The display side of a hand-held gauge needs a thin cover that frames the display and keeps its clear pane in place. It lies in a recess 41 x 27.3 mm and 0.5 mm deep, with corners of 1.6 mm radius, and should not stand proud. From the recess's centre, the 38 x 16 mm pane is centred 3.5 mm up and lies flush with the recess's floor; three keys, each a 6.2 x 4.2 mm slot shape, come through 9.5 mm down, at 11.7 mm spacing. The keys are guided by holes in the housing with 0.2 mm of clearance all round. Oily fingers touch it all day; 30,000 a year.

At 0.4 mm thick the cover stays 0.1 mm below the recess's edge, where fingers cannot catch it. It measures 40.7 x 27 mm, so it drops in with 0.15 mm all round.

The window is 35.2 x 13.4 mm and overlaps the pane by 1.4 mm at the sides and 1.3 mm above and below. That rim holds the pane down and gives the adhesive a surface. The key holes leave 0.4 mm round each key, twice what the housing does, so that the keys rub on the housing and not on a metal edge. The cover can sit 0.15 mm off centre in its recess, which still leaves 0.25 mm on one side of a key, against 0.2 mm in the housing. Holes with 0.25 mm round each key would leave only 0.1 mm there, and the keys could rub on the metal.

Aluminium 5052-H32 stays flat at this thickness and does not rust under oily hands. With every opening in one plane, a compound die cuts window, key holes and outline in a single stroke, which keeps them true to each other. The narrowest strip, below the keys, is still 1.5 mm wide. Tumbling takes off the burrs before painting.

The model, in FreeCAD:

```python
"""Faceplate."""

import FreeCAD as App
import Part
from FreeCAD import Vector

PANEL_AT, PANEL, PANEL_T = (102.3, -0.3), (40.7, 27), 0.4
VIEW_AT = (PANEL_AT[0], 3.2)
VIEW = (35.2, 13.4)
KEYS = [(PANEL_AT[0] + k * 11.7, -9.8) for k in (-1, 0, 1)]
KEY = (6.2, 4.2)


def on_panel(at):
    return Vector(at[0] - PANEL_AT[0], at[1] - PANEL_AT[1], 0)


def rounded_plate(size, at, radius):
    corner = on_panel(at) - Vector(size[0] / 2, size[1] / 2, 0)
    plate = Part.makeBox(size[0], size[1], PANEL_T, corner)
    upright = [e for e in plate.Edges if e.BoundBox.ZLength > PANEL_T / 2]
    return plate.makeFillet(radius, upright)


def key_cutter(at, grow):
    r = KEY[1] / 2 + grow
    a = (KEY[0] - KEY[1]) / 2  # from the middle to the centre of each round end
    outline = Part.Wire([
        Part.LineSegment(Vector(-a, -r, 0), Vector(a, -r, 0)).toShape(),
        Part.Arc(Vector(a, -r, 0), Vector(a + r, 0, 0), Vector(a, r, 0)).toShape(),
        Part.LineSegment(Vector(a, r, 0), Vector(-a, r, 0)).toShape(),
        Part.Arc(Vector(-a, r, 0), Vector(-a - r, 0, 0), Vector(-a, -r, 0)).toShape(),
    ])
    cutter = Part.Face(outline).extrude(Vector(0, 0, PANEL_T))
    return cutter.translated(on_panel(at))


view = rounded_plate(VIEW, VIEW_AT, 0.4)

faceplate = rounded_plate(PANEL, PANEL_AT, 1.5).cut(view)
for at in KEYS:
    faceplate = faceplate.cut(key_cutter(at, 0.4))  # clears the keys even when the cover sits 0.15 off centre

result = faceplate
Part.show(result)
```
